People work beside this blower, and it has to stay below 80 dB(A). Its two silencers each have a slotted steel tube that carries the air; what surrounds the tube must absorb the sound coming through the slots. Design that lining.

- Tube: Ø60 outside, with slots 4 mm wide.
- Casing: 180 mm long between its end gaskets. Its wall is about 41 mm from the tube's axis at the nearest. Two ribs on opposite sides run the full length and come within 35 mm of the axis.
- The lining goes in from one end, before the tube, and must not rattle or turn afterwards.
- Air: filtered, free of oil, pulsing, and hot at the outlet: well over 100 °C at the full pressure of 0.57 bar. The surroundings are at -15 to 40 °C.
- It will be replaced in service, by hand.
- Two per blower, 6,000 a year, plus spares.

Sound loses its energy when it drives air through fine pores, so the lining has to be open-cell; closed cells would mostly reflect it. I use melamine resin foam, bought as tube cut from the block and sawn to length. That needs no mould.

The bore is 60 mm, the size of the steel tube, so the foam lies against the slots. The wall is 8 mm. At the two ribs there is only 35 - 30 = 5 mm of room, and the foam is squeezed by 3 mm there. This holds it without glue and stops it from turning. Elsewhere its 38 mm radius stays about 3 mm or more clear of the casing, so it slides in by hand and comes out again.

It is 180 mm long, the full casing, so every slot is backed by foam.

The heat at the outlet rules out polyurethane foam. Compressing air of 40 °C by 0.57 bar heats it by 43 K without losses, and by about 107 K at the 40 % efficiency or so that a side channel reaches. That makes 147 °C, less what the casing sheds, and polyurethane foam lasts only up to about 100 °C. It would crumble, and the crumbs would blow out through the slots. Open-cell melamine resin foam is rated for 150 °C in continuous use. It tears more easily than polyurethane, so the steel tube has to be pushed in straight, without twisting. With the same foam in both silencers, the spares cannot be mixed up.

Any foam ages faster in hot air, and the outlet liner will need changing first. How long it lasts there has to be tested.

The model, in FreeCAD:

```python
"""Foam liner, of open-cell melamine resin foam for 150 C."""

import FreeCAD as App
import Part
from FreeCAD import Vector

SILENCER_L = 180
FOAM_T = 8
MESH_D = 60


def ring(r0, r1, z0, z1):
    base = Vector(0, 0, z0)
    outer = Part.makeCylinder(r1, z1 - z0, base)
    inner = Part.makeCylinder(r0, z1 - z0, base)
    return outer.cut(inner)


result = ring(MESH_D / 2, MESH_D / 2 + FOAM_T, 0, SILENCER_L)
Part.show(result)
```
